Four of these slide in the rotor of an air motor and divide its chambers. A year's build takes 2,000, and dealers sell more as spares, since this is the part meant to wear.

The rotor is 16.12 mm across and turns at up to 35,000 rpm. Each slot is 1.3 mm wide and was cut with a 63 mm saw. Measured from the rotor's axis, its floor lies at 2.1 mm over the middle 11 mm of length and rises in an arc to 4.5 mm at both ends. The hardened cylinder bore is 19 mm, its centre 1.4 mm off the rotor's axis, so the outer edge moves between 8.1 and 10.9 mm from that axis. Hardened plates close the ends, 35 mm apart.

There is no room for springs: the part must leave its slot by itself, helped at the start by air blown in under one end, from a groove in the rear plate. The air is oiled, at 6.3 bar.

Speed decides the material. In phenolic laminate a vane weighs about 0.3 g, and at 35,000 rpm it presses on the bore with some 27 N. In steel it would be nearly six times that, with friction to match. Laminate also soaks up oil and wears before the hardened bore does.

It is 5.8 mm high. Pushed fully in, that leaves 0.2 mm to the slot's floor; fully out, 3 mm of the middle stays in the slot to carry the air's push. The back edge follows the saw's path: flat for 11 mm, then curving up to ends 3.2 mm high. At the ends only about 0.4 mm stays in the slot at full reach, so the middle does the guiding. The rounded heels leave a space at each end, so starting air gets underneath whichever way round the vane is put in.

The length is 34.85 mm, 0.15 mm less than the cylinder, and the thickness 1.2 mm, for 0.1 mm of play. Sheet is faced to thickness and the outline milled.

The part in build123d (millimetres):

```python
"""Vane."""

from build123d import *

CYLINDER_L = 35
VANE_PLAY = 0.15
VANE_T = 1.2
VANE_H = 5.8
VANE_END_H = 3.2
VANE_L = CYLINDER_L - VANE_PLAY
SLOT_RUN = 11
VANE_HEEL_R = (((VANE_L - SLOT_RUN) / 2) ** 2 + (VANE_H - VANE_END_H) ** 2) / (2 * (VANE_H - VANE_END_H))

with BuildPart() as vane:  # flat in XY; the edge that runs on the bore is y = 0; starting air gets under the rounded heels
    with BuildSketch():
        with BuildLine():
            Polyline((-VANE_L / 2, -VANE_END_H), (-VANE_L / 2, 0), (VANE_L / 2, 0), (VANE_L / 2, -VANE_END_H))
            RadiusArc((VANE_L / 2, -VANE_END_H), (SLOT_RUN / 2, -VANE_H), VANE_HEEL_R)
            Line((SLOT_RUN / 2, -VANE_H), (-SLOT_RUN / 2, -VANE_H))
            RadiusArc((-SLOT_RUN / 2, -VANE_H), (-VANE_L / 2, -VANE_END_H), VANE_HEEL_R)
        make_face()
    extrude(amount=VANE_T / 2, both=True)

result = vane.part
```
